Six guitar strings end here, at the tail of a thin brass body. They pull 850 N together, permanently.

Datum: the tail's outer face and the body's top face. The tail is flat for 25 mm either side of centre, and its upper edge is rounded to 3.5 mm. The round starts 1 mm in from the outer face, so the top is level from 4.5 mm on. A 4 mm screw enters the tail 41 mm below the top. The strings run to a bridge 180 mm from the tail, about 18 mm above the top, where they span 57.2 mm. They must rise to it by roughly 4 to 5°.

Each string has a ball 4 mm across and 3 mm wide; the thickest string is 1.42 mm. Players change strings without tools. A domed cover lies below, rising from 0.9 mm at 62 mm from the tail to 5 mm at 130 mm. Balls must not rattle on it. Keep clear of everything beyond 130 mm. We build 300 a year.

At 850 N the bend over the tail edge decides the sheet. If it touches only where the tail's flat begins, the string line passes about 8 mm above the contact, and a 48 mm wide bend of 1.9 mm sheet sees 850 × 8 / (48 × 1.9² / 6) ≈ 235 MPa. Half-hard brass C260 yields at about 360 MPa. The part is pressed from a laser-cut blank, pierced, stress-relieved and tumbled.

The bend follows the body's rounded edge so that it can bear on both side and top. The leg narrows to an eye for the screw.

The strap rises 4.1° and narrows to about 27 mm at its waist, where a 2.5 mm rib stiffens it. The rib widens into a raised terrace for the strings. Without that lift the balls would foul the cover; with it they clear by about 1 mm.

Each keyhole has a 5.5 mm hole that passes the ball and a 2 mm slot that holds it.

The part in FreeCAD (millimetres):

```python
"""Tailpiece. Half-hard brass, stress-relieved after pressing: its bend carries the strings' 850 N.

The origin lies level with the body's top face, 181.5 mm from the tail's outer face; x runs toward the bridge and z up.
"""

import FreeCAD as App
import Part
from FreeCAD import Vector
from math import cos, radians, sin, sqrt, tan

TAIL_CLEAR = 4.8
SHEET = 0.91
TAIL_T = 1.9
DEPTH = 79.4
EDGE_R = 3.5
SOLDER_GAP = 0.08
TAIL_X = -181.5
TAIL_RISE, TAIL_SCREW_Z, TAIL_EYE_R = 4.1, -41, 12
TAIL_Z = -(SHEET + SOLDER_GAP + EDGE_R) * tan(radians(TAIL_RISE))  # its bend follows the body's edge, and bears on both side and top
TAIL_EDGE = [(-2, 24), (18, 18), (40.5, 13.6), (61, 18.5), (73, 25), (83.5, 31.3)]
TAIL_HEAD = [(98.5, 33), (99.5, 30.5), (113.5, 28.5)]
TAIL_RIB = [(3.5, 14.5, 8), (42, 5.5, 70), (81, 19, 9), (82, 45, 0), (120, 45, 0)]
TAIL_STEP = [(88, 40, 0), (120, 40, 0)]
RIB_H, RIB_SLOPE, RIB_ROUND, STEP_H, TERRACE_R, STEP_R, LIP_R = 2.5, 32, 4, 1.2, 106, 111, 117
KEYHOLE_R, KEYHOLE_PITCH, KEYHOLE_D, KEYHOLE_SLOT, KEYHOLE_L = 93, 6.4, 5.5, 2, 5
TAILPIECE = App.Placement(Vector(TAIL_X, 0, TAIL_Z), App.Rotation(Vector(0, 1, 0), -TAIL_RISE))

ORIGIN, X, Y, Z = Vector(0, 0, 0), Vector(1, 0, 0), Vector(0, 1, 0), Vector(0, 0, 1)


def rounded(corners):
    """A face from its corners (x, y, radius)."""
    points = [Vector(corner[0], corner[1], 0) for corner in corners]
    bends = []
    for i, point in enumerate(points):
        radius = corners[i][2]
        back = (points[i - 1] - point).normalize()
        ahead = (points[(i + 1) % len(points)] - point).normalize()
        half = back.getAngle(ahead) / 2
        reach = radius / tan(half)
        middle = point + (back + ahead).normalize() * (radius / sin(half) - radius)
        bends.append((point + back * reach, middle, point + ahead * reach))
    edges = []
    for i, (start, middle, end) in enumerate(bends):
        edges.append(Part.LineSegment(bends[i - 1][2], start).toShape())
        if corners[i][2]:
            edges.append(Part.Arc(start, middle, end).toShape())
    return Part.Face(Part.Wire(edges))


def both_sides(half):
    return half + [(x, -y, radius) for x, y, radius in reversed(half) if y]


def tail_form(under):
    out, inset = TAIL_T - under, under * tan(radians(RIB_SLOPE / 2))
    x, far, low = TAIL_X - out, TAIL_X + LIP_R + 8, TAIL_SCREW_Z - TAIL_EYE_R - 5
    z = [TAIL_Z + (at - TAIL_X) * tan(radians(TAIL_RISE)) + out / cos(radians(TAIL_RISE)) for at in (x, far)]
    form = (
        rounded([(x, low, 0), (far, low, 0), (far, z[1], 0), (x, z[0], EDGE_R + out)])
        .rotated(ORIGIN, X, 90)
        .translated(Vector(0, -48, 0))
        .extrude(Vector(0, 2 * 48, 0))
    )
    for high, plan, front in ((RIB_H, TAIL_RIB, TERRACE_R), (STEP_H, TAIL_STEP, STEP_R)):
        # the circle starts at the back, clear of the outline
        disc = Part.Face(Part.Wire(Part.makeCircle(front).rotated(ORIGIN, Z, 180)))
        outline = rounded(both_sides(plan)).common(disc).Faces[0].OuterWire
        sections = [
            outline.makeOffset2D(-inset - level / tan(radians(RIB_SLOPE)), join=2).Wires[0]
            .translated(Vector(0, 0, out + level))
            for level in (-0.5, high)
        ]
        rib = Part.makeLoft(sections, True, True)
        top = max(rib.Faces, key=lambda face: face.CenterOfMass.z)
        rib = rib.makeFillet(RIB_ROUND - under, top.Edges)
        rib.Placement = TAILPIECE
        form = form.fuse(rib)
    return form


def tail_plan():
    edge = [Vector(x, y, 0) for x, y in TAIL_EDGE]
    head = [Vector(x, y, 0) for x, y in TAIL_HEAD]
    tip = Vector(LIP_R, 0, 0)
    spline = Part.BSplineCurve()
    spline.interpolate(edge)
    chord = tip - head[-1]
    sag = LIP_R - sqrt(LIP_R**2 - (chord.Length / 2) ** 2)
    middle = (head[-1] + tip) * 0.5 + Vector(-chord.y, chord.x, 0).normalize() * sag
    half = [
        spline.toShape(),
        Part.LineSegment(edge[-1], head[0]).toShape(),
        Part.LineSegment(head[0], head[1]).toShape(),
        Part.LineSegment(head[1], head[2]).toShape(),
        Part.Arc(head[2], middle, tip).toShape(),
    ]
    other = [side.mirror(ORIGIN, Y) for side in reversed(half)]
    end = Part.LineSegment(Vector(edge[0].x, -edge[0].y, 0), edge[0]).toShape()
    return Part.Face(Part.Wire(half + other + [end])).translated(Vector(TAIL_X, 0, 0))


slot_end, slot_y = KEYHOLE_R + KEYHOLE_L, KEYHOLE_SLOT / 2
slot = Part.Wire([
    Part.LineSegment(Vector(KEYHOLE_R, -slot_y, -DEPTH), Vector(slot_end, -slot_y, -DEPTH)).toShape(),
    Part.Arc(
        Vector(slot_end, -slot_y, -DEPTH), Vector(slot_end + slot_y, 0, -DEPTH), Vector(slot_end, slot_y, -DEPTH)
    ).toShape(),
    Part.LineSegment(Vector(slot_end, slot_y, -DEPTH), Vector(KEYHOLE_R, slot_y, -DEPTH)).toShape(),
    Part.LineSegment(Vector(KEYHOLE_R, slot_y, -DEPTH), Vector(KEYHOLE_R, -slot_y, -DEPTH)).toShape(),
])
keyhole = (
    Part.makeCylinder(KEYHOLE_D / 2, 2 * DEPTH, Vector(KEYHOLE_R, 0, -DEPTH))
    .fuse(Part.Face(slot).extrude(Vector(0, 0, 2 * DEPTH)))
)
keyholes = [
    keyhole.rotated(ORIGIN, Z, (i - 2.5) * KEYHOLE_PITCH).translated(Vector(TAIL_X, 0, 0))
    for i in range(6)
]

# the leg down the tail
y, low = TAIL_EDGE[0][1] + 0.5, TAIL_SCREW_Z - TAIL_EYE_R
leg = (
    rounded([(y, -6, 0), (-y, -6, 0), (-TAIL_EYE_R, low, 10), (TAIL_EYE_R, low, 10)])
    .rotated(ORIGIN, Vector(1, 1, 1), 120)
    .translated(Vector(TAIL_X - 2 * TAIL_T, 0, 0))
    .extrude(Vector(4 * TAIL_T, 0, 0))
)
beside_leg = (
    Part.makeBox(4 * TAIL_T, 4 * y, DEPTH, Vector(TAIL_X - 2 * TAIL_T, -2 * y, -6 - DEPTH))
    .cut(leg)
)
screw_hole = Part.makeCylinder(TAIL_CLEAR / 2, 2 * TAIL_T, Vector(TAIL_X - TAIL_T, 0, TAIL_SCREW_Z), X)

tailpiece = (
    tail_form(0)
    .cut(tail_form(TAIL_T))
    .common(tail_plan().translated(Vector(0, 0, -DEPTH)).extrude(Vector(0, 0, 2 * DEPTH)))
)
for hole in keyholes:
    tailpiece = tailpiece.cut(hole)
tailpiece = tailpiece.cut(beside_leg).cut(screw_hole)

result = tailpiece
Part.show(result)
```
